Background: this wall stands between a robot's lower deck and the deck of its light tower, and carries control units. 300 a year.

Datum: deck centreline, top of the lower deck; x to the left, z up.
- Upper deck's underside: z = 272.
- Lower deck: M6 nuts at x = ±85. Upper deck: M6 screws from above at x = ±85, 115 and 150, in a line 35 further inboard.
- Outside face: computer, M4 at 134 × 84 round (−100, 206); router, M4 at 124 × 46 round (−104, 114); circuit board 140 × 120, standing 9 off, M3 at 130 × 110 round (102, 192) and one at (107, 137).
- A tablet pocket, 36 wide, passes through from z = 69 to above the upper deck. Its bracket has M4 nuts at x = ±28, z = 92 and 148.
- Cables pass both lower corners. Cooling air enters behind the board.
- Load: 330 N up or down.

Lower nuts and upper screws lie 35 apart, which suits a Z: foot turned out, head turned in. I fold it from 3 mm 5052, 360 wide. It needs no coat indoors, and pressed-in nuts let every unit be screwed on from outside.

The pocket's slot is 39 wide and runs out through the head, so the pocket can pass the upper deck. That splits the upper wall; the 68 mm left below the slot, and the pocket's bracket bolted across it, hold the halves together.

Both lower corners are cut back to a foot 220 wide, leaving cable ways 74 high. The foot bends at its bolt line with 330 × 16.5 N mm over 310 mm³, or 18 MPa.

A 100 × 80 air opening lies behind the board. The 9 mm gap round it, about 360 × 9 = 32 cm², limits the flow more than the opening does.

CAD program (CadQuery, mm):

```python
"""Rear bulkhead. z counts from the ground: the top of the lower deck, the brief's z = 0, is at 218. y points outward, and the outside face is at 196."""

import cadquery as cq

SHEET, BEND_R, FLANGE = 3, 3, 26  # of chassis and frame
PORT_BOLTS = (115, 150)
TABLET_W = 36
TABLET_H = 282
TABLET_Z = 287
TABLET_T = 1.5
TABLET_BRACKET_Z = 338
TABLET_PITCH = 56
TUB_X = 180
TUB_Y = 196
TUB_TOP = 215
END_BOLTS = (-85, 85)
BOLT_OUT = 15
BOLT_IN = 20
FRAME_TOP = 490
FOOT_W = 220
SHOULDER_Z = 292
AIR_IN = (100, 80)
BOARD_AT = (102, 410)
BOARD_SCREWS = (130, 110)
BOARD_MID_SCREW = -5  # a fifth standoff, between the board's two largest sockets, takes the push of their plugs
CLEAR = {4: 4.5, 6: 6.6}
CLINCH = {3: 4.2, 4: 5.4, 6: 8.7}
DECK_TOP = TUB_TOP + SHEET


def grid(x, z, dx, dz):
    return [(x + i * dx / 2, z + j * dz / 2) for i in (-1, 1) for j in (-1, 1)]


TABLET_WAY = TABLET_W + 2 * TABLET_T
TABLET_FEET = grid(0, TABLET_BRACKET_Z, TABLET_PITCH, TABLET_PITCH)
END_FEET = [(x, TUB_Y + BOLT_OUT) for x in END_BOLTS]
HEADS = [(x, TUB_Y - BOLT_IN) for x in END_BOLTS + PORT_BOLTS]
BOARD_FEET = grid(*BOARD_AT, *BOARD_SCREWS) + [(BOARD_AT[0] - BOARD_MID_SCREW, BOARD_AT[1] - BOARD_SCREWS[1] / 2)]
UNITS = {
    "Computer": ((-100, 424), (134, 84)),
    "Router": ((-104, 332), (124, 46)),
}
NUTS = [hole for place, pitches in UNITS.values() for hole in grid(*place, *pitches)]


def upright():
    """A Z section between the decks: its foot is turned out and its head in."""
    inside, outside = TUB_Y - SHEET, TUB_Y
    foot, head = TUB_Y + FLANGE, TUB_Y - BOLT_IN - 11
    near = cq.selectors.NearestToPointSelector
    return (
        cq.Workplane("YZ")
        .polyline([
            (foot, DECK_TOP),
            (inside, DECK_TOP),
            (inside, FRAME_TOP - SHEET),
            (head, FRAME_TOP - SHEET),
            (head, FRAME_TOP),
            (outside, FRAME_TOP),
            (outside, DECK_TOP + SHEET),
            (foot, DECK_TOP + SHEET),
        ])
        .close()
        .extrude(TUB_X, both=True)
        .edges(near((0, inside, DECK_TOP)) + near((0, outside, FRAME_TOP)))
        .fillet(BEND_R + 1 + SHEET)
        .edges(near((0, outside, DECK_TOP + SHEET)) + near((0, inside, FRAME_TOP - SHEET)))
        .fillet(BEND_R + 1)
    )


def opening(x, z, width, height, corner=10):
    """A cutter for an opening in a sheet."""
    return (
        cq.Workplane("XZ", origin=(x, TUB_Y, z))
        .rect(width, height)
        .extrude(2 * FLANGE, both=True)
        .edges("|Y")
        .fillet(corner)
    )


sheet = (
    upright()
    .copyWorkplane(cq.Workplane("XY", origin=(0, 0, DECK_TOP)))
    .pushPoints(END_FEET)
    .circle(CLEAR[6] / 2)
    .cutBlind(SHEET)
    .copyWorkplane(cq.Workplane("XY", origin=(0, 0, FRAME_TOP)))
    .pushPoints(HEADS)
    .circle(CLINCH[6] / 2)
    .cutBlind(-SHEET)
)

# cable ways at both lower corners
for side in (-1, 1):
    sheet = sheet.cut(opening(side * (FOOT_W + 100) / 2, SHOULDER_Z - 50, 100, 100, 12))

sheet = sheet.cut(opening(*BOARD_AT, *AIR_IN))
sheet = sheet.cut(opening(0, TABLET_Z + TABLET_H / 2, TABLET_WAY, TABLET_H + 2, 3))

for places, d in ((NUTS, CLINCH[4]), (BOARD_FEET, CLINCH[3]), (TABLET_FEET, CLEAR[4])):
    sheet = sheet.cut(
        cq.Workplane("XZ", origin=(0, TUB_Y, 0))
        .pushPoints(places)
        .circle(d / 2)
        .extrude(12, both=True)
    )

result = sheet
```
